A palletizing robot lifts 25 kg cartons with two suction bars side by side, and this part joins them to the stem above. Seen from the stem's axis, the stem ends in an 84 mm flange with a 40 mm pilot, 4 mm long, and four M6 threads on a 63 mm circle, in line with the bars and square to them; the bars, 134 mm wide and 232 mm long, lie with their centres 67.5 mm to either side and have M5 threads at 60 mm along and at 40 and 95 mm across, both ways, while the nearest valves and switches on their tops begin 82 mm along from the axis. One bar may have to hold the whole carton, at twice its weight when the arm brakes. It works in cardboard dust, and 100 are built a year.

A flat plate is enough, because stem and bars both offer flat faces. It is laser-cut from 8 mm 6061-T6, which keeps weight off the end of the arm, then countersunk.

Length and width are 150 x 220 mm. Along the bars it ends at 75 mm, 7 mm short of the switches. Across them it reaches past the outer screws at 95 mm.

The bars cover the stem's four M6 screws, so these go in from below with countersunk heads. A head takes about 4 mm, which leaves 4 mm under it. The pilot's 4 mm also stays within the plate, in a 40.4 mm hole.

Strength doesn't set the thickness. If one bar holds a carton at twice its weight, 490 N, whose centre stays under the stem, the plate sees 490 x 0.042 = 21 N m at the flange's edge, or about 13 MPa.

Eight 5.5 mm holes take the bars' screws from above, so a bar comes off without touching the stem.

The part in CadQuery (millimetres):

```python
"""Gripper plate."""

import cadquery as cq

TOOL_CIRCLE, TOOL_PILOT = 63, 40  # ISO 9409-1-63-4-M6
GRIP_PLATE, GRIP_PLATE_T, GRIP_SCREW_XS, GRIP_SCREW_YS = (150, 220), 8, (-60, 60), (40, 95)
CLEAR = {3: 3.4, 4: 4.5, 5: 5.5, 6: 6.6, 8: 9, 10: 11, 12: 13.5, 14: 15.5, 16: 17.5}
SUNK_HEAD, SUNK_DEPTH = 2.24, 0.3
SIDES = (-1, 1)

GRIP_SCREWS = [(x, s * y) for x in GRIP_SCREW_XS for s in SIDES for y in GRIP_SCREW_YS]

plate = (
    cq.Workplane("XY")
    .box(*GRIP_PLATE, GRIP_PLATE_T, centered=(True, True, False))
    .edges("|Z")
    .fillet(10)
    .faces(">Z")
    .workplane(origin=(0, 0, GRIP_PLATE_T))
    .hole(TOOL_PILOT + 0.4)
    .faces(">Z")
    .workplane(origin=(0, 0, GRIP_PLATE_T))
    .pushPoints(GRIP_SCREWS)
    .hole(CLEAR[5])
    .faces("<Z")
    .workplane(origin=(0, 0, 0))
    .polarArray(TOOL_CIRCLE / 2, 0, 360, 4)
    .cskHole(CLEAR[6], SUNK_HEAD * 6 + 2 * SUNK_DEPTH, 90)
)

result = plate
```
